- Links a robot's shoulder (J2) to its elbow (J3) and houses the leads.
- Datum: J2 axis and the robot's mid-plane; x forward, z toward J3, y outward. J3 is parallel, at z 600.
- J2 output: Ø164, face at y 70; eighteen M8 at 22 kN, on radii 57 and 74 in three clusters. J3 output: Ø118, face at y 100; six M10 at 38 kN on radius 40.
- A 6 mm dowel stands 8 mm out of each output, at x 46, z 46 and x 14, z 638. Each reducer is greased through an opening in the same face, at x −12, z −60 and x −14, z 562.
- Peak torques 1,850 and 930 N m.
- Stop blocks, 28 mm square, with arm upright and forearm square: x 81, z −114 and x −125, z 31 (this one turned 17°, its top forward), out to y 85; x ±105, z 621, out to y 91. Travel ends 72° back, 104° forward, and ±81.5° at J3. M6-stud buffers; blows to 66 kN.
- Two 42 mm conduits enter, clamped by screws from outside at x −36, z 116 and x −27, z 511.
- J2 can spare about 70 N m to hold this part level.
- Spatter, dust; 300 a year.

Weight decides the material. A hollow casting in A356-T6 comes to about 13 kg. The heavy shoulder hub draws its centre of gravity to 0.24 m from J2, so it takes 31 N m of the 70. The same shape in iron would take about 80.

I sand-cast it on its side round one long core. The section is a closed six-sided box, 120 mm deep and 164 mm wide at mid-length, with walls of about 9 mm. It is bowed 40 mm to the rear. Sloping mouths at both ends let the conduits in.

Each hub is bored 3 mm deep to centre on its output. Outside, the screw seats are spot-faced for hardened washers, which keep the pressure at 160 and 175 MPa. Friction then carries 3,900 and 1,370 N m, above both peaks.

The stop dogs are cast on, with flared feet and an M6 thread in each struck face. Under the J3 dog a pad inside doubles the wall to 18 mm and ties it to the hub.

The part in FreeCAD (millimetres):

```python
"""Upper arm. Outward is -y here: the brief's y 70 is y = -70."""

import math
import FreeCAD as App
import Part
from FreeCAD import Vector

ARM_LENGTH = 600  # J2 to J3
DRAFT = 1  # on sand castings, from the parting
STOCK = 3  # on cast faces and bores that are machined
SPOT = 2  # depth of a spot face
LEAD = 0.5  # lead-in chamfer, and the break on open milled edges
SLIP = 0.04
PITCH = {3: 0.5, 4: 0.7, 5: 0.8, 6: 1, 8: 1.25, 10: 1.5, 12: 1.75, 16: 2}
CLEARANCE = {3: 3.4, 4: 4.5, 5: 5.5, 6: 6.6, 8: 9, 10: 11, 12: 13.5}
WASHER = {8: (8.4, 16, 1.6), 10: (10.5, 20, 2)}  # ISO 7089, 300 HV: bore, outside, thickness
DOWEL_D, DOWEL_LENGTH = 6, 16
DOWEL_SLOT = (8, DOWEL_D + SLIP, DOWEL_LENGTH / 2 + 0.5)  # for a dowel beside a pilot: length, width and depth
GAUGE = 4  # the blade or pin that drops into an axis' zero marks when they are in line
PLUG_D, PLUG_PITCH, PLUG_LENGTH = 10, 1, 8  # DIN 906 grease plug
BARREL_NEAR = -30
STOP_HEIGHT = 37
J2_STOP_SEAT = -48
ARM_INNER, ARM_WIDEST, ARM_CROWN, ARM_WALL = -100, -125, -220, 9
ARM_OUTLINES = [(ARM_INNER, (-84, -108, -60), (83, 27, 61)), (ARM_WIDEST, (-98, -123, -74), (97, 41, 75)), (ARM_CROWN, (-58, -105, -57), (66, 12, 55))]
SHOULDER_HUB_R, SHOULDER_RIM_R, SHOULDER_HUB_FLOOR, SHOULDER_RECESS = 100, 99, -126, (47, -88)
ELBOW_HUB_R, ELBOW_RIM_R, ELBOW_HUB_FLOOR, ELBOW_RECESS = 77, 71, -134, (27, -116)
HUB_RIM, HUB_WALL, HUB_PILOT = -160, 9, 3
SHOULDER_FREE_ARC = (-50, 277)  # the part of the shoulder hub's edge that lies clear of the dog
SHOULDER_MOUTH = [(-70, ARM_CROWN, 72), (35, ARM_CROWN, 99), (54, HUB_RIM, 85)]
ELBOW_MOUTH = [(-72, ARM_CROWN, 546), (31, ARM_CROWN, 518), (66, HUB_RIM, 572)]
CLAMP_PLATES = [(-36, 116, 14), (-27, 511, -14)]  # x, z, slant
J2_DOG_FACES, J2_DOG_TOP, J2_DOG_END = [(20, 127, 180), (63, 103, 14)], 142, -58  # rear and front: x, z, and the way it looks, square to its block
J2_BUFFER, J2_BUFFER_Y = (25, 15, 6, 10), -70  # diameter, height, stud and its length; one on each of those faces
J3_DOG, J3_DOG_SPLAY, J3_DOG_ROOT, J3_DOG_END = (84, 134), 8.5, -115, -64  # from and to a radius; its faces are splayed to meet the blocks square
J3_DOG_PAD, J3_DOG_PAD_SPREAD = 9, (30, 14)  # ties that dog to the hub inside the arm: height, and how far its foot and its top reach round the dog
J3_BUFFER, J3_BUFFER_AT = (25, 10, 6, 8), (13, -77, 104)  # one on each face: x, y and radius
J3_SEAT = -61
J3_STOP_SEAT = -54
J2_UNIT_CARRIER_D, J2_UNIT_FACE = 164, 40  # output face above the seat
J3_UNIT_CARRIER_D, J3_UNIT_FACE = 118, 39


def near(y, x=0, z=0):
    return App.Placement(Vector(x, y, z), App.Rotation(Vector(1, 0, 0), 90))


def far(y, x=0, z=0):
    return App.Placement(Vector(x, y, z), App.Rotation(Vector(1, 0, 0), -90))


def turned(plane, angle):
    return plane * App.Placement(Vector(0, 0, 0), App.Rotation(Vector(0, 0, 1), angle))


def normal(plane):
    return plane.Rotation.multVec(Vector(0, 0, 1))


def polar(r, angle):
    return r * math.cos(math.radians(angle)), r * math.sin(math.radians(angle))


def drafted(length):
    return length * math.tan(math.radians(DRAFT))


def outline(points, plane, inset=0):
    """A polygon; a third number rounds that corner. Only a convex one can be inset."""
    corners = [plane.multVec(Vector(p[0], p[1], 0)) for p in points]
    count = len(points)
    ends = []
    for i, p in enumerate(points):
        corner = corners[i]
        back = (corners[i - 1] - corner).normalize()
        on = (corners[(i + 1) % count] - corner).normalize()
        if inset:
            corner = corner + (back + on) * (inset / back.cross(on).Length)
        if len(p) > 2:
            r = p[2] - inset
            half = back.getAngle(on) / 2
            reach = r / math.tan(half)
            middle = corner + (back + on).normalize() * (r / math.sin(half) - r)
            ends.append([corner + back * reach, middle, corner + on * reach])
        else:
            ends.append([corner])
    edges = []
    for i, end in enumerate(ends):
        if len(end) == 3:
            edges.append(Part.Arc(*end).toShape())
        edges.append(Part.LineSegment(end[-1], ends[(i + 1) % count][0]).toShape())
    return Part.Wire(edges)


def slab(plane, length, width, radius):
    x, y = length / 2, width / 2
    return outline([(-x, -y, radius), (x, -y, radius), (x, y, radius), (-x, y, radius)], plane)


def slot(plane, start, end, r, height=0):
    """A slot along the x of its plane, between the centres of its round ends."""
    def at(x, y):
        return plane.multVec(Vector(x, y, height))

    return Part.Wire([
        Part.LineSegment(at(start, -r), at(end, -r)).toShape(),
        Part.Arc(at(end, -r), at(end + r, 0), at(end, r)).toShape(),
        Part.LineSegment(at(end, r), at(start, r)).toShape(),
        Part.Arc(at(start, r), at(start - r, 0), at(start, -r)).toShape(),
    ])


def turn(profile, plane, angle=360):
    """Revolves (radius, height) points about the plane's normal."""
    section = plane * App.Placement(Vector(0, 0, 0), App.Rotation(Vector(1, 0, 0), 90))
    return Part.Face(outline(profile, section)).revolve(plane.Base, normal(plane), angle)


def draw(points, parting, length):
    """Extrudes toward +y from the parting, with draft."""
    return Part.makeLoft([outline(points, near(parting)), outline(points, near(parting + length), drafted(length))], True, True)


def holes(plane, spots, d, depth):
    return [Part.makeCylinder(d / 2, depth, plane.multVec(Vector(x, y, 0)), -normal(plane)) for x, y in spots]


def tapped(plane, d, pitch, depth, drilled):
    return holes(plane, [(0, 0)], d, depth) + holes(plane, [(0, 0)], d - pitch, drilled)


def grease_port(plane, depth):
    return tapped(plane, PLUG_D, PLUG_PITCH, min(PLUG_LENGTH + 2, depth), depth)


def land(plane, d):
    """A round flat that is milled down to a plane."""
    return Part.makeCylinder(d / 2, STOCK + 1, plane.Base, normal(plane))


def bore(plane, d, depth):
    """A round seat that enters at a plane."""
    r = d / 2
    return turn([(0, 0), (0, -depth), (r, -depth), (r, -LEAD), (r + LEAD, 0)], plane)


def broken_arc(plane, r, start=0, end=360):
    """A part of a round face's edge, between two angles."""
    return turn([(r - 2 * LEAD, LEAD), (r + LEAD, -2 * LEAD), (r + LEAD, LEAD)], turned(plane, start), end - start)


def dowel_slot(plane, r, angle):
    """It runs toward the axis: the pilot centres the joint, and the dowel only sets its angle."""
    length, width, depth = DOWEL_SLOT
    place = turned(plane, angle)
    start, end = r - (length - width) / 2, r + (length - width) / 2
    pocket = Part.Face(slot(place, start, end, width / 2)).extrude(normal(place) * -depth)
    # the rim is a straight-walled groove whose floor falls away from the slot
    groove = Part.Face(slot(place, start, end, width / 2 + LEAD, LEAD)).extrude(normal(place) * (-4 * LEAD))
    floor = Part.makeLoft([slot(place, start, end, width / 2 + 2 * LEAD, -3 * LEAD), slot(place, start, end, width / 2 - 2 * LEAD, LEAD)], True, True)
    return [pocket, groove.cut(floor)]


def zero_mark(face, angle, start, end, depth=GAUGE):
    """A slot for the gauge, from just clear of the metal."""
    place = turned(face, angle)
    return Part.Face(slot(place, start, end, GAUGE / 2, 1)).extrude(normal(place) * -(depth + 1))


def buffer_face(x, z, angle, parting, y):
    """A place on a dog's cast face, with its draft from the parting toward +y."""
    way = App.Rotation(Vector(0, 1, 0), -angle)
    origin = Vector(x, 0, z) + way.multVec(Vector(-drafted(y - parting), y, 0))
    return App.Placement(origin, App.Rotation(Vector(0, 0, 1), way.multVec(Vector(1, drafted(1), 0))))


J2_BUFFERS = [buffer_face(x, z, angle, ARM_WIDEST, J2_BUFFER_Y) for x, z, angle in J2_DOG_FACES]
J3_BUFFERS = [buffer_face(side * J3_BUFFER_AT[0], ARM_LENGTH - J3_BUFFER_AT[2], angle, J3_DOG_ROOT, J3_BUFFER_AT[1]) for side, angle in ((1, J3_DOG_SPLAY), (-1, 180 - J3_DOG_SPLAY))]
J2_WEB = BARREL_NEAR - J2_UNIT_FACE - SHOULDER_HUB_FLOOR
J3_WEB = J3_SEAT - J3_UNIT_FACE - ELBOW_HUB_FLOOR
J2_CLUSTERS = [polar(r, middle + k * step) for middle in (105, 225, 345) for r, step in ((57, 17), (74, 13)) for k in (-1, 0, 1)]
J3_CLUSTERS = [polar(40, middle + k * 40) for middle in (-20, 160) for k in (-1, 0, 1)]
J2_DOWEL = (65, 45)  # radius and angle
J3_DOWEL = (40, 70)
PLATE_BOLTS = [(-35, 0), (35, 0)]
BLOCK_BOLTS = [(-23, 0), (23, 0)]
J2_PORT = (-12, -60)
J3_PORT = (-14, -38)
J2_ZERO = 75


def arm_outline(y, rear, front, inset=0):
    stations = (0, ARM_LENGTH / 2, ARM_LENGTH)
    back = [Vector(x + inset, y, z) for x, z in zip(rear, stations)]
    fore = [Vector(x - inset, y, z) for x, z in zip(front, stations)]
    return Part.Wire([
        Part.Arc(*fore).toShape(),
        Part.LineSegment(fore[2], back[2]).toShape(),
        Part.Arc(*back[::-1]).toShape(),
        Part.LineSegment(back[0], fore[0]).toShape(),
    ])


def arm_corners(body):
    """The four long edges that lie off the parting."""
    return [e for e in body.Edges if e.Length > ARM_LENGTH - 1 and abs(e.CenterOfMass.y - ARM_WIDEST) > 1]


def arm_hub(r, rim, face):
    """A hub's section, drafted to both sides of the arm's widest line."""
    return [(0, -face), (r - drafted(face - ARM_WIDEST), -face), (r, -ARM_WIDEST), (rim, -HUB_RIM, 3), (0, -HUB_RIM)]


def beyond_mouth(points):
    """All that lies beyond a mouth and outside the hubs' rims."""
    a, b, c = (Vector(*p) for p in points)
    outward = (b - a).cross(c - a)
    if outward.y > 0:
        outward = outward * -1
    block = Part.makeBox(500, 500, 130, Vector(-250, -250, 0))
    block.Placement = App.Placement(a, App.Rotation(Vector(0, 0, 1), outward))
    return block.common(Part.makeBox(1000, 300, 1600, Vector(-500, HUB_RIM + 4 - 300, -500)))


SHOULDER_HUB_FACE = BARREL_NEAR - J2_UNIT_FACE + HUB_PILOT
ELBOW_HUB_FACE = J3_SEAT - J3_UNIT_FACE + HUB_PILOT
ARM_HUBS = [(0, SHOULDER_HUB_R, SHOULDER_RIM_R, SHOULDER_HUB_FACE, SHOULDER_HUB_FLOOR, SHOULDER_RECESS), (ARM_LENGTH, ELBOW_HUB_R, ELBOW_RIM_R, ELBOW_HUB_FACE, ELBOW_HUB_FLOOR, ELBOW_RECESS)]


def dog_outline():
    (rear, _, _), (x, z, angle) = J2_DOG_FACES
    inner, outer = [(x + dx, z + dz) for dx, dz in (polar(along, angle + 90) for along in (-14, 29))]
    return [(rear, 103, 2), (48, 92), (*inner, 2), (*outer, 5), (outer[0] - 9, J2_DOG_TOP, 5), (rear, J2_DOG_TOP, 2)]


def j3_dog_outline(more=0):
    x, _, r = J3_BUFFER_AT
    ends = [(x + more + (end - r) * math.tan(math.radians(J3_DOG_SPLAY)), ARM_LENGTH - end) for end in (J3_DOG[0] - more / 2, J3_DOG[1] + more)]
    return [(side * half, z, 5 + more) for side in (1, -1) for half, z in ends[::-side]]


def arm_form():
    form = Part.makeLoft([arm_outline(*row) for row in ARM_OUTLINES], True, True)
    form = form.makeFillet(5, arm_corners(form))
    for points in (SHOULDER_MOUTH, ELBOW_MOUTH):
        form = form.cut(beyond_mouth(points))
    parts = [turn(arm_hub(r, rim, face + STOCK), near(0, 0, z)) for z, r, rim, face, _, _ in ARM_HUBS]
    # the stop dogs, each on a flared foot
    parts.append(draw(dog_outline(), ARM_WIDEST, J2_DOG_END - ARM_WIDEST))
    # web from the hub to the J2 dog
    parts.append(draw([(22, 92), (52, 76), (63, 92), (22, 112)], ARM_WIDEST, SHOULDER_HUB_FACE + STOCK - ARM_WIDEST))
    parts.append(Part.makeLoft([slab(near(ARM_INNER - 1, 22, 127), 40, 40, 8), slab(near(J2_STOP_SEAT - STOP_HEIGHT - 2, 36, 126), 28, 28, 5)], True, True))
    parts.append(draw(j3_dog_outline(), J3_DOG_ROOT, J3_DOG_END - J3_DOG_ROOT))
    parts.append(Part.makeLoft([outline(j3_dog_outline(8), near(ARM_INNER - 1)), outline(j3_dog_outline(-1.5), near(J3_STOP_SEAT - STOP_HEIGHT - 1))], True, True))
    return form.multiFuse(parts).removeSplitter()


def arm_cores():
    (y0, *inner), (y1, *widest), (y2, *crown) = ARM_OUTLINES
    core = Part.makeLoft([arm_outline(y0 - ARM_WALL, *inner, 4), arm_outline(y1, *widest, ARM_WALL + 1), arm_outline(y2 + ARM_WALL, *crown, 7)], True, True)
    core = core.makeFillet(4, arm_corners(core))
    core = core.common(Part.makeBox(400, 300, 700, Vector(-200, -300, 50)))
    core = core.cut(Part.makeLoft([outline(j3_dog_outline(spread), near(y0 - ARM_WALL - height)) for height, spread in zip((0, J3_DOG_PAD), J3_DOG_PAD_SPREAD)], True, True))
    for z, r, rim, _, _, _ in ARM_HUBS:
        core = core.cut(turn([(0, 80), (r + 0.5, 80), (r + 0.5, -ARM_WIDEST), (rim + 0.5, 1 - HUB_RIM), (0, 1 - HUB_RIM)], near(0, 0, z)))
    cores = [core]
    for z, _, rim, _, floor, (recess, bottom) in ARM_HUBS:
        floor -= SPOT
        cores.append(turn([(0, -bottom), (recess - 15, -bottom, 8), (recess, -floor), (rim - HUB_WALL - 1, -floor, 4), (rim - HUB_WALL, 5 - HUB_RIM), (0, 5 - HUB_RIM)], near(0, 0, z)))
    return cores


ARM_INSIDE = [
    land(far(SHOULDER_HUB_FACE), 2 * SHOULDER_HUB_R + 4),
    bore(far(SHOULDER_HUB_FACE), J2_UNIT_CARRIER_D, HUB_PILOT),
    land(far(ELBOW_HUB_FACE, 0, ARM_LENGTH), 2 * ELBOW_HUB_R + 4),
    bore(far(ELBOW_HUB_FACE, 0, ARM_LENGTH), J3_UNIT_CARRIER_D, HUB_PILOT),
    *dowel_slot(far(BARREL_NEAR - J2_UNIT_FACE), J2_DOWEL[0], -J2_DOWEL[1]),
    *dowel_slot(far(J3_SEAT - J3_UNIT_FACE, 0, ARM_LENGTH), J3_DOWEL[0], -J3_DOWEL[1]),
    *holes(near(SHOULDER_HUB_FLOOR), J2_CLUSTERS, CLEARANCE[8], J2_WEB),
    *holes(near(ELBOW_HUB_FLOOR, 0, ARM_LENGTH), J3_CLUSTERS, CLEARANCE[10], J3_WEB),
    broken_arc(far(SHOULDER_HUB_FACE), SHOULDER_HUB_R - drafted(SHOULDER_HUB_FACE - ARM_WIDEST), *SHOULDER_FREE_ARC),
    broken_arc(far(ELBOW_HUB_FACE, 0, ARM_LENGTH), ELBOW_HUB_R - drafted(ELBOW_HUB_FACE - ARM_WIDEST)),
    zero_mark(far(J2_DOG_END), -J2_ZERO, SHOULDER_HUB_R, 150),
    zero_mark(far(J3_DOG_END, 0, ARM_LENGTH), 90, J3_DOG[0] - 3, J3_DOG[0] + 8),
]
ARM_OUTSIDE = [
    *holes(near(SHOULDER_HUB_FLOOR - SPOT), J2_CLUSTERS, WASHER[8][1] + 2, SPOT),
    *holes(near(ELBOW_HUB_FLOOR - SPOT, 0, ARM_LENGTH), J3_CLUSTERS, WASHER[10][1] + 1, SPOT),
]
for x, z, slant in CLAMP_PLATES:
    ARM_OUTSIDE += holes(turned(near(ARM_CROWN, x, z), slant), PLATE_BOLTS, 5, ARM_WALL + 3)
    ARM_OUTSIDE += holes(turned(near(ARM_CROWN, x, z), slant), BLOCK_BOLTS, CLEARANCE[5], ARM_WALL)
    ARM_OUTSIDE += holes(turned(near(ARM_INNER - ARM_WALL, x, z), slant), BLOCK_BOLTS[:1], CLEARANCE[5], ARM_WALL)
ARM_PORTS = grease_port(near(SHOULDER_HUB_FLOOR - SPOT, *J2_PORT), J2_WEB + SPOT) + grease_port(near(ELBOW_HUB_FLOOR - SPOT, J3_PORT[0], ARM_LENGTH + J3_PORT[1]), J3_WEB + SPOT)
BUFFER_HOLES = []
for faces, (_, _, stud, length) in ((J2_BUFFERS, J2_BUFFER), (J3_BUFFERS, J3_BUFFER)):
    for face in faces:
        BUFFER_HOLES += tapped(face, stud, PITCH[stud], length + 1.5, length + 1.5 + math.ceil(2 * PITCH[stud]))

arm = arm_form()
for tool in arm_cores() + ARM_INSIDE + ARM_OUTSIDE + ARM_PORTS + BUFFER_HOLES:
    arm = arm.cut(tool)

result = arm.removeSplitter()
Part.show(result)
```
